A drone's battery plugs down onto a contact block in a place that gets wet. Something must keep water off the live blades while the pack is in. Datum: the middle of the block's top face.

- Block top: 22 × 84 mm, flat.
- Blades: ten in a row along the 84 mm, at 7.8 mm pitch, each 12 × 2 mm. Five are plus and the next five minus.
- The pack's flat nose stops 2 mm above the block. Its weight rests elsewhere and must not be held up here.
- Blades can shift 1.2 mm sideways.
- Many pack changes; rain and detergent. 300 a year.

The gap is 2 mm and the pack must still sit down, so the seal has to be soft. I use 3 mm closed-cell sponge, which the nose squeezes by a third. It is laser-cut, since 300 a year pay for no die, and bonded to the block.

The outline follows the block, 22 × 84 mm. There is one opening for each pole, 12.6 × 33.8 mm, and not one for each blade. Water between blades of the same pole does no harm, so the eight more strips that ten slots would leave, each 5.2 mm wide, would only add cutting and more edges for shifting blades to rub.

Between the poles 5.2 mm of sponge remains, and that strip matters most. The sides keep 4.7 mm and the ends 5.6. Openings are 0.3 mm clear of the blades; when a blade shifts further, the sponge gives way.

The part in CadQuery (millimetres):

```python
"""Contact seal."""

import cadquery as cq

CONTACT_L = 22
CONTACT_W = 84
CONTACT_BLADE = (12, 2, 14)
CONTACT_PITCH = 7.8
POLE_BLADES = 5
FOAM_T = 3
POLE_W = (POLE_BLADES - 1) * CONTACT_PITCH + CONTACT_BLADE[1]
POLES_AT = [(0, s * POLE_BLADES * CONTACT_PITCH / 2) for s in (-1, 1)]

windows = (
    cq.Workplane("XY")
    .pushPoints(POLES_AT)
    .rect(CONTACT_BLADE[0] + 0.6, POLE_W + 0.6)
    .extrude(FOAM_T)
    .edges("|Z")
    .fillet(0.5)
)

seal = (
    cq.Workplane("XY")
    .rect(CONTACT_L, CONTACT_W)
    .extrude(FOAM_T)
    .edges("|Z")
    .fillet(2)
    .cut(windows)
)

result = seal
```
